This lid blinks over the left eye of an android. Datum: the eyeball's centre; the lid turns about the crosswise axis through it.

- Eyeball: 26 mm across. Soft skin lies outside on a radius of 14.8 mm and must ride up and down with the lid's edge.
- It runs on fixed 2 mm ground pins at both corners of the eye. Free length for its hubs: 13.4 to 15.6 mm from the datum on the nose side, 13.4 to 14.9 mm on the outer side. The lower lid's hubs lie beyond.
- At rest its edge is 20° above the gaze. It opens 14° more and closes by 38°, within 0.15 s.
- A link drives it with up to 24 N. The link's 2 mm screw sits 7.4 mm behind and 15.9 mm above the datum, and its seat faces outward, 3.5 mm outboard.
- It carries a strip of lashes.
- 100 a year.

Between eyeball and skin there are 1.8 mm. I make the lid a slice of a hollow ball, 1 mm thick, with 0.4 mm free on either side. It runs from 20° above the gaze back to 124°, so the eye stays covered above as the edge comes down.

The hubs fill the short spaces at the corners, about 2 mm thick on the nose side and 1.4 mm on the outer, and are reamed to 2.01 mm for the ground pins. Between them a crank, 4 mm thick, rises to the link's screw at a radius of 17.5 mm.

At the front a thicker margin, 12 mm wide, stands out to a radius of 15.9 mm. It pushes the skin's edge up as the lid opens, and gives the lashes something to be bonded to. But pushing alone takes nothing down below the skin's place at rest: when the lid is shut, its edge would have left the skin's 10.5 mm behind. So I bond the margin's upper face to the skin's edge with silicone adhesive, over the full 12 mm. The face is roughened and primed first, as silicone takes poorly to bare resin. The adhesive is laid on it through the eye's opening once the skin is on, with the lid lowered, and sets with the lid at rest. The bond has to be slit whenever the skin comes off, and laid anew afterwards.

Tinted resin prints this thin shell smoothly enough to pass so close to the eye.

The model, in FreeCAD:

```python
"""Left upper lid, drawn in the head's axes: the eyeball's centre lies at x 31, y -62, z 0; x points outward, y back, z up."""

import math
import FreeCAD as App
import Part
from FreeCAD import Vector

EYE_TOP = [(-12.8, -2), (-8.5, 3.9), (0, 6.6), (8, 4.2), (12.8, -1)]  # from the pupil: outward, up
HORN_FACE = 15.5
WALL_X = 19
CRANK_X = WALL_X + HORN_FACE
PIN_PILOT = 1.6
PIN_THREAD = 4
EYE_X = 31
EYE_Y = -62
LID_R, LID_T, LID_CRANK = 13.4, 1, 17.5
FRONT, BACK, CRANK = 20, 124, 115  # degrees up from the gaze: front edge, back edge, crank
INNER, OUTER = (15.5, 17.5), (44.4, 45.8)  # x of the hubs at the two corners of the eye
LID_RIM = (15.9, 6)  # radius and half width of the upper lid's margin, which bears the lashes and is bonded to the skin's edge, so that it moves it up and down
PIN_RUN = 2.01
X = Vector(1, 0, 0)
Y = Vector(0, 1, 0)


def ray(angle, radius):
    """The point (y, z) at an angle up from the gaze."""
    a = math.radians(angle)
    return EYE_Y - radius * math.cos(a), radius * math.sin(a)


def ball(radius):
    """A sphere about the eyeball's centre, with its poles at the corners of the eye."""
    sphere = Part.makeSphere(radius)
    sphere.Placement = App.Placement(Vector(EYE_X, EYE_Y, 0), App.Rotation(Vector(1, 1, 1), 120))
    return sphere


def bore(at, along, d, depth, lead=0.3):
    """A hole from a face, with a lead-in; none where a screw's shoulder must seat."""
    hole = Part.makeCylinder(d / 2, depth, at, along)
    if lead:
        hole = hole.fuse(Part.makeCone(d / 2 + lead, d / 2, lead, at, along))
    return hole


def strap(start, end, x0, x1):
    """A lever from x0 to x1: two circles (y, z, radius), joined by tangents."""
    (u, v, r), (p, q, s) = start, end
    heading, spread = math.atan2(q - v, p - u), math.acos((r - s) / math.hypot(p - u, q - v))

    def on(circle, angle):
        y, z, radius = circle
        return Vector(x0, y + radius * math.cos(angle), z + radius * math.sin(angle))

    a, b = on(start, heading - spread), on(end, heading - spread)
    c, d = on(end, heading + spread), on(start, heading + spread)
    wire = Part.Wire([
        Part.LineSegment(a, b).toShape(),
        Part.Arc(b, on(end, heading), c).toShape(),
        Part.LineSegment(c, d).toShape(),
        Part.Arc(d, on(start, heading + math.pi), a).toShape(),
    ])
    return Part.Face(wire).extrude(X * (x1 - x0))


# margin, under the upper edge of the eye's opening
points = [Vector(EYE_X + u, EYE_Y - 5, z - 0.15) for u, z in EYE_TOP]
top = Part.BSplineCurve()
top.interpolate(points)
opening = Part.Face(Part.Wire([top.toShape(), Part.LineSegment(points[-1], points[0]).toShape()]))
margin = ball(LID_RIM[0]).common(opening.extrude(Y * -20))
margin = margin.common(Part.makeBox(2 * LID_RIM[1], 20, 10, Vector(EYE_X - LID_RIM[1], EYE_Y - 20, 0)))

# lid, between its front and back edges
corners = [(EYE_Y, 0)] + [ray(a, 30) for a in (FRONT, (FRONT + BACK) / 2, BACK)]
corners = [Vector(INNER[0], y, z) for y, z in corners]
wedge = Part.Face(Part.makePolygon(corners + corners[:1])).extrude(X * (OUTER[1] - INNER[0]))
part = ball(LID_R + LID_T).fuse(margin).common(wedge)

# hubs and their arms
hub, arm = (EYE_Y, 0, 2.5), (*ray(110, 5), 2.1)
part = part.fuse(strap(hub, arm, *INNER))
part = part.fuse(strap(hub, arm, *OUTER))
part = part.fuse(Part.makeCylinder(2.5, 1, Vector(OUTER[0], EYE_Y, 0), -X))

# crank
part = part.fuse(strap((*ray(CRANK - 6, LID_R), 3), (*ray(CRANK, LID_CRANK), 2.5), CRANK_X - PIN_THREAD, CRANK_X))

part = part.cut(ball(LID_R))
part = part.cut(bore(Vector(INNER[0], EYE_Y, 0), X, PIN_RUN, INNER[1] - INNER[0] + 1, 0.2))
part = part.cut(bore(Vector(OUTER[1], EYE_Y, 0), -X, PIN_RUN, OUTER[1] - OUTER[0] + 1, 0.2))
part = part.cut(bore(Vector(CRANK_X, *ray(CRANK, LID_CRANK)), -X, PIN_PILOT, PIN_THREAD, 0))

result = part
Part.show(result)
```
